Between two fixed scrolls of a dry vacuum pump, this part circles without turning and pumps on both faces. Datum: its hub axis and mid-plane; millimetres.

- Motion: 5 throw at 1,425 rpm.
- Fixed spirals, both sides: 3.82 thick, made of half circles that start at radius 36 and grow 9 each half turn. Floors lie 35 from the mid-plane, wrap tips 5.3.
- Drive: a 30 mm eccentric with two needle bearings 37 × 20 and a 40 × 7 lip seal outside each.
- Three pin cranks at radius 120, 120° apart, each with two 13 × 5 ball bearings side by side.
- Chamber: radius 123, with lobes of radius 15.5 round the cranks.
- Pressure: up to 1 bar across a wrap. Gas from both sides leaves through the rear scroll, near the hub.
- It runs about 25 K warmer than the housing. No oil, and no thrust bearing.
- 1,500 a year.

With no thrust bearing, the gas must balance itself, so equal wraps stand on both faces of a 10 mm plate and a 12 mm port joins the two sides near the hub. A356 keeps the moving mass to about 2.4 kg. It is gravity die-cast, T6, milled from each side and hard-anodised.

The wraps are 3.82 mm thick and 29.7 mm high. At 1 bar their root sees 0.1 × 29.7² × 3 ÷ 3.82² = 18 MPa. Their radius is cut 0.025 mm small to share out the growth when warm.

Tip grooves 2.1 mm wide hold sliding seals. Along the wrap they are deep enough for soft backing. Round the hub they are shallower, so a 2 mm seal bottoms after 0.16 mm and stops the scroll before its tips touch.

At the cranks the plate outgrows the housing by about 0.07 mm. The ear bores are therefore 0.25 mm oversize, with two grooves for O-rings that centre the bearings.

The part in build123d (millimetres):

```python
"""Orbiting scroll."""

import math
from collections import namedtuple
from build123d import *

DRAFT = 2
LEAD_ANGLE = 30
PITCH, THROW, FIXED_R = 18, 5, 36
FLANK_GAP = 0.18  # anodising takes 0.03 of it; profiles, dowels, throw and bearing play take 0.13 at worst
GROWTH = 0.05  # of the orbiting wrap, 25 K warmer than the housing
WRAP_T = PITCH / 2 - THROW - FLANK_GAP
CHANNEL_R = FIXED_R + PITCH / 2
ORBIT_R = CHANNEL_R - GROWTH / 2
TIP_ANGLE = -110  # where the fixed wrap begins
ORBIT_END = 1260
RUN_IN = 45
FLOOR = 35
PLATE_R, PLATE_T, TIP_GAP = 114, 10, 0.3
SEAL_T = 2
GROOVE_W = 2.1
FOAM_ROOM = 1.5
SEAL_BED = SEAL_T + FOAM_ROOM
FLOAT = 0.16
ORBIT_SEAL = (ORBIT_R, -400, ORBIT_END - 1)
ORBIT_FOAM = (ORBIT_R, 0, ORBIT_END - 1)
PIN_R, PIN_ANGLES, EAR_R = 120, (90, 210, 330), 9.5  # pin cranks
PORT_Y = -36
SHAFT_SEAL_D = 40
HUB_SEAL_Z = 24.5
HUB_CUP_D = 37
EAR_BEARING_D = 13
CUP_PRESS = 0.04
EAR_PLAY = 0.25
EAR_GROOVE_D = 14.65
EAR_GROOVE_W = 1.4
EAR_RINGS = (-2.2, 2.2)
Z = Vector(0, 0, 1)
CUT = Mode.SUBTRACT


def polar(r, angle, z=0):
    return Vector(r, 0, z).rotate(Axis.Z, angle)


def ring_of(r, angles, z=0):
    return [polar(r, a, z) for a in angles]


def lean(height, angle=DRAFT):
    return height * math.tan(math.radians(angle))


Holes = namedtuple("Holes", "name at out d depth how pitch", defaults=("drill", 0))


def lead_in(h, width=0.6, **mouth):
    """The cone at the mouth of a set of bores."""
    return h._replace(depth=width / lean(1, LEAD_ANGLE), how="lead", **mouth)


HUB_BORE = Holes("hub bearing seat", [Z * FLOOR], Z, HUB_CUP_D - CUP_PRESS, 2 * FLOOR, "bore")
HUB_SEAL_BORES = [Holes("shaft seal seat", [way * (FLOOR - TIP_GAP)], way, SHAFT_SEAL_D, FLOOR - TIP_GAP - HUB_SEAL_Z, "bore") for way in (Z, -Z)]
HUB_CUP_LEADS = [lead_in(HUB_BORE, at=[way * HUB_SEAL_Z], out=way) for way in (Z, -Z)]
EAR_BORES = Holes("pin crank bearings", ring_of(PIN_R, PIN_ANGLES, PLATE_T / 2), Z, EAR_BEARING_D + EAR_PLAY, PLATE_T + 1, "ream")
EAR_LEADS = lead_in(EAR_BORES, 0.8, at=ring_of(PIN_R, PIN_ANGLES, -PLATE_T / 2), out=-Z)
CROSS_PORT = Holes("cross port", [Vector(0, PORT_Y, PLATE_T / 2)], Z, 12, PLATE_T + 1)


def pilot(h):
    """Size and depth of the drill that goes before a tap or reamer."""
    return {"tap": (h.d - h.pitch, h.depth + 2 * h.pitch), "ream": (round(h.d - 0.2, 1), h.depth + 1)}.get(h.how, (h.d, h.depth))


def drill(*sets):
    add([Solid.make_cone(d / 2 + lean(depth, LEAD_ANGLE), d / 2 - lean(1, LEAD_ANGLE), depth + 1, Plane(p, z_dir=-h.out)) if h.how == "lead"
         else Solid.make_cylinder(d / 2, depth, Plane(p, z_dir=-h.out))
         for h in sets for d, depth in {(h.d, h.depth), pilot(h)} for p in h.at], mode=CUT)


def raised(outline, z0, z1, draft=0, mode=Mode.ADD, at=(Location(),)):
    """An outline drawn out from z0 to z1, narrowing by its draft, at one place or several."""
    solid = extrude(outline, abs(z1 - z0), dir=Z, taper=draft, mode=Mode.PRIVATE)
    solid = Pos(0, 0, z0) * (solid if z1 > z0 else solid.mirror(Plane.XY))
    return add([place * solid for place in at], mode=mode)


def around(angles, r=0):
    return [Rot(0, 0, a) * Pos(r, 0) for a in angles]


def disc(r, bore_r=0):
    with BuildSketch() as s:
        Circle(r)
        if bore_r:
            Circle(bore_r, mode=CUT)
    return s.sketch


def on_spiral(r, angle):
    half = math.floor(angle / 180)
    return polar(half % 2 * PITCH / 2, TIP_ANGLE) + polar(r + half * PITCH / 2, TIP_ANGLE - angle)


def spiral(r, start, end, width, hub=False):
    """A band with round ends along the wrap; with a hub, its outer flank goes one turn further in."""
    inner, outer, first = r - width / 2, r + width / 2, start - 360 * hub
    with BuildSketch() as s:
        with BuildLine():
            for flank, a in ((inner, start), (outer, first)):
                stops = [a, *range(180 * (a // 180 + 1), end, 180), end]
                for p, q in zip(stops, stops[1:]):
                    ThreePointArc(*(on_spiral(flank, t) for t in (p, (p + q) / 2, q)))
            TangentArc(on_spiral(inner, start), on_spiral(outer, first), tangent=polar(1, TIP_ANGLE - start + 90))
            TangentArc(on_spiral(inner, end), on_spiral(outer, end), tangent=polar(1, TIP_ANGLE - end - 90))
        make_face()
    return s.sketch


def orbit_plate(grow=0):
    with BuildSketch() as s:
        Circle(PLATE_R + grow)
        with Locations(ring_of(PIN_R, PIN_ANGLES)):
            Circle(EAR_R + grow)
        fillet([v for v in s.vertices() if abs(v.Y) > 1], 9 - grow)
    return s.sketch


top = FLOOR - TIP_GAP
with BuildPart() as p:
    raised(orbit_plate(), -PLATE_T / 2, PLATE_T / 2)
    raised(spiral(ORBIT_R, -RUN_IN, ORBIT_END, WRAP_T, hub=True), -top, top)
    for side in (1, -1):
        for path, bed in ((ORBIT_SEAL, SEAL_T + FLOAT), (ORBIT_FOAM, SEAL_BED)):
            raised(spiral(*path, GROOVE_W), side * (FLOOR - bed), side * top, mode=CUT)
    drill(HUB_BORE, *HUB_SEAL_BORES, *map(lead_in, HUB_SEAL_BORES), *HUB_CUP_LEADS, EAR_BORES, EAR_LEADS, CROSS_PORT)
    for z in EAR_RINGS:
        raised(disc(EAR_GROOVE_D / 2), z - EAR_GROOVE_W / 2, z + EAR_GROOVE_W / 2, mode=CUT, at=around(PIN_ANGLES, PIN_R))

result = p.part
```
